Beyond its shoulder, each arm of our therapy stand has two friction hinges whose nuts stick out, and one cover should fit both. Both hinges have a recess 20 across, with a groove 1.5 wide and 0.5 deep that starts 3 below the outer face.

Heights above that face: on the larger hinge the M8 locknut is 13 across flats, its hexagon ends at 8.8 and the pin at 12. On the smaller one the nut is 10 across flats and the pin ends at 9. Disc springs and a washer, up to 16 across, fill the recess from 4.5 below the face and end 2 above it. Under them lies a keyed washer 17 across.

The cover keeps out dust and disinfectant and hides the thread from hands. Technicians take it off to reset the nut, with a small screwdriver. Volume: 12,000 a year, since a stand has two arms.

The larger nut sets the shape, and the smaller one fits inside it. Moulded PP stands being prised off each time a hinge is reset.

A tapering dome rises 14 above the face. Its roof is 1.5 thick, which leaves 0.5 over the pin's end. The nut's corners reach radius 7.5, and at the hexagon's top the dome is still 7.9 inside. The taper of about 6° releases the dome from its mould, and the rounded crown leaves no edge for a sleeve to catch.

The skirt is 19.9 across outside and 17.9 inside, so it clears the springs. Two tabs, 7 wide and freed by slits, carry a bead that stands 0.35 beyond the recess's wall and snaps into the groove. In the mould the beads are undercuts of 0.4, so the core inside the skirt must draw first; the tabs can then bend inward as the part is pushed out.

The bead's sloping back pulls the brim down on the face. A back that only just met the groove's edge would pull nothing, so it lies 0.15 higher. The tabs stay bent in by as much, and the bead still reaches 0.2 into the groove.

A notch under the brim lets a screwdriver in. If it reached in to radius 10, the recess's edge, the brim would have no land on the face at the notch's middle and disinfectant could seep in. It stops at radius 10.6, which gives a land of 0.6 there and still leaves the blade 1 of brim.

The part in build123d (millimetres):

```python
"""Elbow nut cap."""

import math
from types import SimpleNamespace
from build123d import *

NECK = 3
SEAT_Z = 9
KEY_T = 1.5
BUSH_T = 1
SPRINGS = 5
CATCH_LAND = 3
CAP_BEAD = 0.35
CAP_PULL = 0.15  # the tabs stay bent in by this, and pull the brim down
CAP_LAND = 0.6  # what the notch leaves of the brim's land on the face
SPRING_Z = SEAT_Z + BUSH_T + KEY_T


def hinge(**sizes):
    h = SimpleNamespace(**sizes)
    h.neck = h.barrel + NECK
    h.wall = h.barrel - h.rim
    h.boss = h.bore / 2 + 1.8  # radius of the hinge's boss round its pin; the cap doesn't use it
    h.stack_z = SPRING_Z + SPRINGS * sum(h.spring[1:])
    h.nut_z = h.stack_z + h.washer[2]
    h.tip = math.ceil(h.nut_z + h.nut[2] + 0.5)
    h.thread_z = math.floor(h.stack_z - 2)  # the thread runs on under the springs, and no shoulder stops the nut
    h.journal = h.pin - 0.02  # f7, as composite bushes take
    h.flat = round(0.41 * h.pin, 1)  # at the thread's root
    return h


ELBOW = hinge(barrel=29, rim=4.5, hub=12.8, sleeve=29, recess=10, pin=8, pitch=1.25, bore=10, crank=14, low=0, high=174, cap=14,
              bush=(9.5, 15), spring=(16, 0.9, 0.07), washer=(16, 8.4, 1.6), nut=(13, 6.8, 9.2))


def rounded(corners):
    """The corners (x, y, radius if round) of a closed outline, each as its entry, the middle of its arc (or None) and its exit."""
    out = []
    for before, here, after in zip([corners[-1], *corners], corners, [*corners[1:], corners[0]]):
        p = Vector(here[:2])
        if len(here) == 2:
            out.append((p, None, p))
            continue
        a, b = (Vector(before[:2]) - p).normalized(), (Vector(after[:2]) - p).normalized()
        half = math.acos(a.dot(b)) / 2
        reach = here[2] / math.tan(half)
        out.append((p + a * reach, p + (a + b).normalized() * (here[2] / math.sin(half) - here[2]), p + b * reach))
    return out


def outline(corners):
    """The face inside those corners."""
    spots = rounded(corners)
    with BuildSketch() as face:
        with BuildLine():
            for (entry, middle, leave), (onward, _, _) in zip(spots, [*spots[1:], spots[0]]):
                if middle is not None:
                    ThreePointArc(entry, middle, leave)
                if (onward - leave).length > 1e-5:
                    Line(leave, onward)
        make_face()
    flat = face.sketch.face()
    return flat if flat.normal_at().Z > 0 else -flat


def section(corners):
    """A half section (radius, z), to revolve about z."""
    return Plane.XZ * outline(corners)


PIN_CAP, CAP_BRIM, CAP_SKIRT, SKIRT_T, CAP_TAB, CAP_SLIT, CAP_LEAN = 1.6, 1.6, 4.3, 1, 7, 1, 0.11


def pry_notch(h):
    with BuildPart() as notch:
        with Locations((0, h.recess + CAP_LAND, 0)):
            Box(5, 2 * CAP_BRIM, 0.7, align=(Align.CENTER, Align.MIN, Align.MIN))
    return notch.part


h = ELBOW
high = ELBOW.cap

brim, skirt, bead = h.recess + CAP_BRIM, h.recess - 0.05, h.recess + CAP_BEAD
inside, back = skirt - SKIRT_T, CAP_PULL - CATCH_LAND - CAP_BEAD
cone, top = h.recess - 0.3, h.recess - 0.3 - CAP_LEAN * (high - PIN_CAP)
crown = [(0, high), (top, high, 2), (cone, PIN_CAP)] if high > PIN_CAP else [(0, high)]
hollow = [(cone - SKIRT_T + 0.2, 0), (top - SKIRT_T + 0.15, high - 1.5, 0.8), (0, high - 1.5)] if high > PIN_CAP else [(inside - 0.05, 0.1), (0, 0.1)]
with BuildPart() as cap:
    revolve(section([*crown, (brim - 0.1, PIN_CAP, 0.6), (brim, 0), (skirt, 0), (skirt, back + bead - skirt), (bead, back), (bead, back - 0.3),
                     (skirt - 0.2, -CAP_SKIRT), (inside + 0.05, -CAP_SKIRT), *hollow]), Axis.Z)
    with BuildSketch():  # the bead stays only on the tabs, and slits set them free
        Circle(brim)
        Circle(skirt, mode=Mode.SUBTRACT)
        Rectangle(CAP_TAB, 2 * brim, mode=Mode.SUBTRACT)
        with GridLocations(CAP_TAB + CAP_SLIT, 1, 2, 1):
            Rectangle(CAP_SLIT, 2 * brim)
    extrude(amount=-CAP_SKIRT, mode=Mode.SUBTRACT)
    add(pry_notch(h), mode=Mode.SUBTRACT)

result = cap.part
```
